This is the inside of a toy ice-cream van, played with from above and through the windows. Coordinates in mm: x right, y forward, z up from the floor.

The body's inner faces are at about x ±89 and y −130 at z 97, level with the serving sills. The driver's seats begin at y 59.5. Rear wheel wells fill the space beyond x ±61.8 up to z 85.2. The roof's hole is 128 wide, y −107 to 28, and the lid's lowest ribs are at z 168.3. Over y 40 the hinge's ribs hang from the roof to z 155, and at x ±35 to ±49 to z 146.8. Figures 70 tall stand inside.

It joins the body to the base. Roof bosses end at (±76, 46, 152) and take 2.9 x 13 screws from below. The same screws stand 11 above base towers at (±40, −90, 67), and 9 above the cab floor at (±40, 49, 87.2).

Anything gripped is pulled with 90 N, and no small part may come off. Yearly need: 60,000.

Loose food would be small parts, so fridge, ices, bottles and till are all moulded in one piece with the counters. PP in a straight-pull mould allows this if every item is drafted upward. The larger ones are cored from below to keep the walls even.

The counter's top is at z 97, level with the sills. The pit is 116 x 126 mm and fits between the wheel wells. Its floor at z 83 carries low tiles and leaves 85 mm under the lid's ribs for a 70 mm figure.

Two hollow towers rise from the counter to the roof bosses, with 2 mm tops over the screw heads. Bosses go down to the base towers and the cab floor, with 2.3 mm pilot holes.

The front wall is 2.8 mm thick at the counter and thins with its draft to 1.7 mm at the top. Its hatch into the cab is open at the top, so it needs no slide. A skirt below the front edge closes the slot above the cab floor.

The model, in CadQuery:

```python
"""Kitchen."""

from math import atan2, cos, degrees, hypot, radians, sin, sqrt, tan
import cadquery as cq

WALL, SKIN, DRAFT = 2.2, 2, 2  # walls of the shells and of the inserts, degrees
GAP = 0.3
TYRE_D = 80
AXLE_Z = TYRE_D / 2
ARCH_R = 43
SILL = 49
ROOF = 174
HALF, TAIL, CORNER_R, TAIL_BOW, NOSE_BOW = 93, -135, 25, 5, 10
SIDE_LEAN, TAIL_LEAN, SIDE_TAPER = 2.2, 3.5, 0.3
NOSE = {31: 147.5, SILL: 146, 67: 145, 85: 144, 103: 141, 121: 134, 139: 127.5, 157: 122.5, ROOF: 118}  # height: y of the front
SEAM_W = 1
SEAM_DEPTH = 0.5
COUNTER_Z, FLOOR_Z, PIT, TILE = 97, 83, (-58, 58, -102, 24), 15.5
BULKHEAD_Y, BULKHEAD_TOP, HATCH_W, HATCH_Z = 40, 154, 118, 135
FRIDGE, FRIDGE_TOP, FRIDGE_DOOR, PEDESTAL, PEDESTAL_D = (-58.7, -27, 21, 44), 131, 29, (-37, -17), 26
CRATE, BANANA = (-17.5, 14.5, -1.5, 25), (-1.5, 6, 12.5)
FRUIT = [(-10, 4.5, 9, 6.5), (2.5, 4, 8.5, 6), (9.7, 4, 5, 4.8), (-1.5, 11.5, 8.5, 6)]  # x, y, length, width
BERRIES = [(-12.5, 18), (-12, 10.5), (-8, 10), (-4, 7), (-3.6, 3), (5.5, 9), (10.5, 9), (10.8, 17)]
BOARD, CAKES, SPOON = (-88, -76, -13, 16), [(-86.5, -78, -10, 1), (-86.5, -78, 3.5, 13)], (-68, -6)
BIN, CHIP_PITCH, FLAT_TRAY = (-88, -63.5, -53, -16), 4.6, (-88, -63.5, -101, -57)
TILL_BASE, TILL, DISPLAY, TILL_KEYS = (-75, -36, -124, -104), (-71, -41, -121, -107), (-70, -54, -120, -115.5), (-51.5, -47)
LOLLY_TRAY, LOLLY_Y, LOLLY_TURN = (-32, 23, -125, -104), -112.5, 38
LOLLIES = [(-23, 9, (0,)), (-7, 12, (-2.8, 2.8)), (11, 8.5, (0,))]  # x, width, sticks
SWIRL_TRAYS, SWIRLS = [(28, 64, -123, -104), (70, 87.5, -105, -70)], [(38, -114), (54, -114), (79, -80), (79, -96)]
CUPCAKES, MACHINE, TAPS = [(-78, 25), (80, -57)], (60.5, 71, -100, -50), (-88, -72)
TUBS, TUB_W, TUBS_AT = 4, 19, (74.5, -5)
SHELF, SHELF_Y, BOTTLES, CUP_X, PICTURE = (-26, 52, 25, BULKHEAD_Y), 31.5, (-18, -3, 10), 26, (60, 76)
CAB_Z = AXLE_Z + ARCH_R + WALL
SEAT_Y = (59.5, 86)
SCREW_L = 13
PILOT_D = 2.3
CLEAR_D = 3.3
BOSS_D = 6.4
WELL_D = 7.5
ROOF_SCREWS = [(x, 46, 152) for x in (-76, 76)]  # x, y, top of the well
FLOOR_SCREWS = [(x, -90, 67) for x in (-40, 40)]
CAB_SCREWS = [(x, 49, CAB_Z) for x in (-40, 40)]


def slope(angle):
    return tan(radians(angle))


def side(y, z):
    """x of the body's right side."""
    return HALF - y * slope(SIDE_TAPER) - (z - SILL) * slope(SIDE_LEAN)


def plan(z, inset=0):
    """The body's outline at height z, drawn in by inset."""
    low = max(h for h in NOSE if h <= z and h < ROOF)
    high = min(h for h in NOSE if h > low)
    nose = NOSE[low] + (NOSE[high] - NOSE[low]) * (z - low) / (high - low) - inset
    tail = TAIL + (z - SILL) * slope(TAIL_LEAN) + inset
    (xr, yr), (xf, yf) = [(side(y, z) - inset, y) for y in (tail + TAIL_BOW, nose - NOSE_BOW)]
    outline = (
        cq.Workplane(origin=(0, 0, z))
        .moveTo(-xr, yr)
        .threePointArc((0, tail), (xr, yr))
        .lineTo(xf, yf)
        .threePointArc((0, nose), (-xf, yf))
        .close()
    )
    face = cq.Face.makeFromWires(outline.val())
    return face.fillet2D(CORNER_R - inset, face.Vertices()).outerWire()


def envelope(inset):
    """The body's plain form, drawn in by inset."""
    return cq.Workplane(obj=cq.Solid.makeLoft([plan(min(z, ROOF - inset), inset) for z in NOSE]))


def band(z0, z1, inset):
    """A slice of the body's form between two heights."""
    return cq.Workplane(obj=cq.Solid.makeLoft([plan(z, inset) for z in (z0, z1)], True))


def span(x0=-200, x1=200, y0=-200, y1=200, z0=-200, z1=200):
    """A plain box between limits."""
    return cq.Workplane(origin=(x0, y0, z0)).box(x1 - x0, y1 - y0, z1 - z0, centered=False)


def rounded(block, z0, z1, edge):
    """The block, drawn from z0 to z1, with its far edge rounded."""
    return block.faces(">Z" if z1 > z0 else "<Z").edges().fillet(edge) if edge else block


def pad(x0, x1, y0, y1, z0, z1, r=0, edge=0, angle=DRAFT):
    """A drafted block with corners r."""
    outline = cq.Sketch().rect(x1 - x0, y1 - y0)
    if r:
        outline = outline.vertices().fillet(r)
    plane = cq.Plane(((x0 + x1) / 2, (y0 + y1) / 2, z0), (1, 0, 0), (0, 0, z1 - z0))
    block = cq.Workplane(plane).placeSketch(outline).extrude(abs(z1 - z0), taper=angle)
    return rounded(block, z0, z1, edge)


def post(x, y, z0, z1, d, edge=0, angle=DRAFT):
    """A drafted round, d across at z0."""
    far = d / 2 - abs(z1 - z0) * slope(angle)
    block = (
        cq.Workplane("XZ", origin=(x, y, z0))
        .polyline([(0, 0), (d / 2, 0), (far, z1 - z0), (0, z1 - z0)])
        .close()
        .revolve(360, (0, 0, 0), (0, 1, 0))
    )
    return rounded(block, z0, z1, edge)


def within(oblong, by):
    x0, x1, y0, y1 = oblong
    return x0 + by, x1 - by, y0 + by, y1 - by


def dish(oblong, z0, z1, floor):
    """A tray with a rim, and its floor at that height."""
    return pad(*oblong, z0, z1, 2.5, 0.4).cut(pad(*within(oblong, 1.6), z1, floor, 1.1))


def turned(profile, r):
    """A round on z = 0, through points (radius, z) from its foot to the axis, with corners r."""
    section = (
        cq.Sketch()
        .polygon([(0, 0), *profile, (0, 0)])
        .vertices(cq.selectors.BoxSelector((0.1, 0.1, -1), (99, 99, 1)))
        .fillet(r)
    )
    return cq.Workplane("XZ").placeSketch(section).revolve(360, (0, 0, 0), (0, 1, 0))


def screw_well(x, y, top, foot):
    """A hollow tower that takes a screw's head under its top: its outside and its bore."""
    wide = WELL_D + 2 * (top - foot) * slope(1)
    bore = post(x, y, foot, top - SKIN, wide, angle=1).union(screw_hole(x, y, top - SKIN))
    return post(x, y, foot, top, wide + 2 * SKIN, angle=1), bore


def screw_hole(x, y, z):
    return post(x, y, z, z + SKIN, CLEAR_D, angle=0)


def pilot(x, y, z, depth=SCREW_L):
    return post(x, y, z, z + depth, PILOT_D, angle=0.55)


def polar(r, angle, z=0):
    return cq.Vector(r * cos(radians(angle)), r * sin(radians(angle)), z)


def swirl(r, h):
    """A piped swirl of ice cream on z = 0."""
    wires = []
    for k, (size, rise) in enumerate(((1, 0), (0.8, 0.33), (0.56, 0.6), (0.34, 0.82), (0.16, 1))):
        spots = [polar(r * size * (1 if n % 2 else 0.85), 16 * k + 22.5 * n, h * rise) for n in range(17)]
        wires.append(cq.Wire.assembleEdges([cq.Edge.makeThreePointArc(*spots[n:n + 3]) for n in range(0, 16, 2)]))
    return cq.Workplane(obj=cq.Solid.makeLoft(wires))


def blob(x, y, z, length, width):
    """The top of an ellipsoid that lies along x: a fruit or a berry."""
    return (
        cq.Workplane(origin=(x, y, z - width / 10))
        .moveTo(-length / 2, 0)
        .lineTo(length / 2, 0)
        .ellipseArc(length / 2, width / 2, 0, 180)
        .close()
        .revolve(360, (0, 0, 0), (1, 0, 0))
        .intersect(span(z0=z))
    )


def placed(part, x, y, turn=0):
    """The part, turned about z and moved to x, y."""
    return part.rotate((0, 0, 0), (0, 0, 1), turn).translate((x, y, 0))


def gather(parts):
    """One workplane that holds all the parts."""
    group = cq.Workplane()
    for part in parts:
        group.add(part)
    return group


def counter_things():
    """What stands on the counters, with z = 0 on them, and the cores that hollow the larger things."""
    cupcake = turned([(7.6, 0), (7.3, 5), (5.8, 5.6), (5, 9), (2.2, 10.8), (1.8, 13.5), (0, 14)], 0.7)
    soft_ice = post(0, 0, 0, 3.5, 14.6, 0.5).union(swirl(6.5, 11).translate((0, 0, 3.5)))
    bottles = [(turned([(5.6, 0), (5.2, 13), (2.3, 17), (2.1, 22.5), (0, 22.5)], 1), 7.4, 14.5),
               (turned([(5, 0), (4.7, 9), (3, 9.6), (2.8, 12), (1.7, 12.6), (1.3, 15.5), (0, 15.5)], 0.4), 6, 9),
               (turned([(4, 0), (3.7, 8), (2.6, 8.6), (2.4, 11.5), (0, 12.5)], 0.5), 4.6, 8)]
    rounds = [*[(at, cupcake, 11, 8, 7) for at in CUPCAKES], *[(at, soft_ice, 10.5, 9, 15) for at in SWIRLS],
              *[((x, SHELF_Y), *bottle, 7) for x, bottle in zip(BOTTLES, bottles)]]  # place, shape, its core's width, height and taper
    boxes = [(TILL, 15, 1.2), (MACHINE, 9, 1.5), *[(cake, 10, 2) for cake in CAKES]]  # oblong, height, edge
    things = [placed(shape, *at) for at, shape, *_ in rounds] + [pad(*box, 0, h, 2.8, edge) for box, h, edge in boxes]
    cores = [post(*at, -SKIN, h, d, angle=taper) for at, _, d, h, taper in rounds]
    cores += [pad(*within(box, SKIN), -SKIN, h - SKIN, 1) for box, h, _ in boxes]
    # left: board with two cakes, spoon, bin of chips, flat tray
    things += [pad(*BOARD, 0, 2, 2, 0.8), dish(BIN, 0, 4, 0.4), dish(FLAT_TRAY, 0, 2, 0.4)]
    things += [blob((x0 + x1) / 2, (y0 + y1) / 2 + k, 9.7, 3.2, 3) for x0, x1, y0, y1 in CAKES for k in (-1.7, 1.7)]
    spoon = [post(0, 0, 0, 1.5, 9, 0.4).cut(post(0, 0, 1.5, 0.4, 6.8, angle=30)), pad(3.8, 9, -1, 1, 0, 1), blob(11.5, 0, 0, 11, 4.4)]
    things += [placed(part, *SPOON, 90) for part in spoon]
    for k in range(4 * 7):
        column, row = divmod(k, 7)
        chip = pad(-1.9, 1.9, -1.5, 1.5, 0, 1.7 + 0.4 * (k % 3), angle=15)
        x, y = sum(BIN[:2]) / 2 + (column - 1.5) * CHIP_PITCH, sum(BIN[2:]) / 2 + (row - 3) * CHIP_PITCH
        things.append(placed(chip, x, y, 13 * k * k))
    # rear: till, lollies, trays of soft ices
    things += [pad(*TILL_BASE, 0, 2.2, 3, 1), pad(*DISPLAY, 14, 24, 1, 0.8)]
    things += [pad(x, x + 3, TILL[3] - 7, TILL[3] - 2.5, 14, 16.2, 0.8) for x in TILL_KEYS]
    things += [pad(*LOLLY_TRAY, 0, 0.8, 3), *[pad(*oblong, 0, 1.5, 2, 0.5) for oblong in SWIRL_TRAYS]]
    for x, w, sticks in LOLLIES:
        lolly = [pad(-w / 2, w / 2, -5.5, 6, 0, 2.3, 2.8, 0.8).cut(pad(-0.7, 0.7, -3, 3.5, 2.3, 1.7, 0.5)),
                 *[pad(u - 1.3, u + 1.3, -11.5, -4, 0, 1.6, 1.2) for u in sticks]]
        things += [placed(part, x, LOLLY_Y, LOLLY_TURN) for part in lolly]
    # right: the machine's taps, tubs of ice cream
    things += [pad(MACHINE[1] - 2, MACHINE[1] + 2.2, y - 1.2, y + 1.2, 0, 8, 1, 0.6) for y in TAPS]
    tub = dish(within((-TUB_W / 2, TUB_W / 2) * 2, 0.4), 0, 1.8, 0.3).union(swirl(TUB_W / 2 - 2.2, 2.4))
    things += [placed(tub, TUBS_AT[0], TUBS_AT[1] + (k - (TUBS - 1) / 2) * TUB_W) for k in range(TUBS)]
    # front: shelf with its rail and cup
    things += [pad(*SHELF, 0, 1.5, 1, 0.5), pad(BOTTLES[0], CUP_X - 6, SHELF_Y - 0.8, SHELF_Y + 0.8, 0, 5.5)]
    things += [post(CUP_X, SHELF_Y, 0, 12, 12, 0.4, 1).cut(post(CUP_X, SHELF_Y, 12, 1, 8.6)),
               pad(*PICTURE, BULKHEAD_Y - 2.4, BULKHEAD_Y, 0, 22, 0.8, angle=0.8)]
    return things, cores


def floor_things():
    """What stands on the floor, with z = 0 on it, and the cores: fridge, pedestal and crate of fruit."""
    high, (x, y, r) = FRIDGE_TOP - FLOOR_Z, BANANA

    def fridge(inset, foot=0):
        return pad(*within(FRIDGE, inset), foot, high - inset, 7.5 - inset, 4.5 - inset, 3)

    seam = span(y0=FRIDGE_DOOR, y1=FRIDGE_DOOR + SEAM_W, z0=high - 4).cut(fridge(SEAM_DEPTH))
    handle = pad(FRIDGE[0] + 8, FRIDGE[0] + 10.5, FRIDGE[2] + 1.2, FRIDGE[2] + 3.5, high / 2, high - 10, 0.8, angle=0.6)
    half = 4.4 / 2
    tip_r, tip_angle = hypot(r, half), degrees(atan2(half, r))
    banana = (
        cq.Workplane(origin=(x, y, 5))
        .moveTo(*polar(r + half, 40).toTuple()[:2])
        .threePointArc(polar(r + half, 90), polar(r + half, 140))
        .threePointArc(polar(tip_r, 140 + tip_angle), polar(r - half, 140))
        .threePointArc(polar(r - half, 90), polar(r - half, 40))
        .threePointArc(polar(tip_r, 40 - tip_angle), polar(r + half, 40))
        .close()
        .extrude(2.3, taper=10)
        .faces(">Z")
        .edges()
        .fillet(1.5)
    )
    things = [fridge(0).cut(seam).cut(span(y0=PIT[3] + 1, z1=COUNTER_Z - FLOOR_Z - 1)).cut(span(y0=BULKHEAD_Y)), handle,
              post(*PEDESTAL, 0, 6, PEDESTAL_D, 0.8).cut(post(*PEDESTAL, 6, 5.5, PEDESTAL_D - 4.5)), dish(CRATE, 0, 8.5, 5), banana]
    things += [placed(blob(u, v, 5.5, 2.7, 2.6), *PEDESTAL) for u in (-5, 5) for v in (-5, 5)]
    things += [blob(u, v, 5, *size) for u, v, *size in FRUIT] + [blob(*at, 5, 3.1, 3) for at in BERRIES]
    cores = [fridge(SKIN, -SKIN).intersect(pad(-HALF, 0, 0, BULKHEAD_Y - 1, -SKIN, high, angle=0.7)),
             post(*PEDESTAL, -SKIN, 3.5, PEDESTAL_D - 2 * SKIN), pad(*within(CRATE, SKIN), -SKIN, 3, 1)]
    return things, cores


under, front = COUNTER_Z - SKIN, SEAT_Y[0] - 1.5
wells, bores = zip(*[screw_well(*spot, under) for spot in ROOF_SCREWS])
on_counter, counter_cores = [gather(parts).translate((0, 0, COUNTER_Z)) for parts in counter_things()]
on_floor, floor_cores = [gather(parts).translate((0, 0, FLOOR_Z)) for parts in floor_things()]

hatch_top, hatch_foot = (HATCH_W + 3) / 2, (HATCH_W + 3) / 2 - 50 * slope(1.5)
hatch = (  # open at the top
    cq.Sketch()
    .polygon([(-hatch_foot, HATCH_Z), (hatch_foot, HATCH_Z), (hatch_top, HATCH_Z + 50), (-hatch_top, HATCH_Z + 50), (-hatch_foot, HATCH_Z)])
    .vertices("<Y")
    .fillet(7)
)
bulkhead = (
    pad(-HALF, HALF, BULKHEAD_Y - 1.4, BULKHEAD_Y + 1.4, COUNTER_Z, BULKHEAD_TOP, angle=0.55)
    .intersect(envelope(WALL + GAP + 0.1))
    .cut(cq.Workplane("XZ", origin=(0, BULKHEAD_Y, 0)).placeSketch(hatch).extrude(3, both=True))
)

pit_centre = (0, sum(PIT[2:]) / 2, FLOOR_Z)
tiles = (
    cq.Workplane(origin=pit_centre)
    .rarray(TILE, TILE, 8, 8)
    .polygon(4, TILE * 0.66 * sqrt(2))
    .extrude(0.4)
    .intersect(cq.Workplane(origin=pit_centre).rect(PIT[1] - PIT[0] - 3, PIT[3] - PIT[2] - 3).extrude(0.4))
)

# bosses for the chassis' screws
bosses = [post(x, y, FLOOR_Z - SKIN, z, BOSS_D + 0.2, angle=0.7) for x, y, z in FLOOR_SCREWS]
bosses += [post(x, y, *ends, BOSS_D, angle=0.7) for x, y, z in CAB_SCREWS for ends in ((under, z + SKIN), (COUNTER_Z, z + SCREW_L + SKIN))]

kitchen = (
    band(under, COUNTER_Z, WALL + GAP)
    .intersect(span(y1=front))
    .union(pad(*within(PIT, -SKIN), under, FLOOR_Z - SKIN, 4, 2))
    .cut(pad(*PIT, COUNTER_Z, FLOOR_Z, 2))
    .union(pad(5 - HALF, HALF - 5, front - 1.6, front, under, CAB_Z + SKIN + GAP, angle=1))  # closes the back of the cab's floor
    .union(tiles)
    .union(gather([bulkhead, *wells, on_counter, on_floor]))
    .union(gather(bosses))
    .cut(gather([*bores, *[pilot(*spot) for spot in FLOOR_SCREWS + CAB_SCREWS]]))
    .cut(gather([counter_cores, floor_cores]))
)

result = kitchen
```
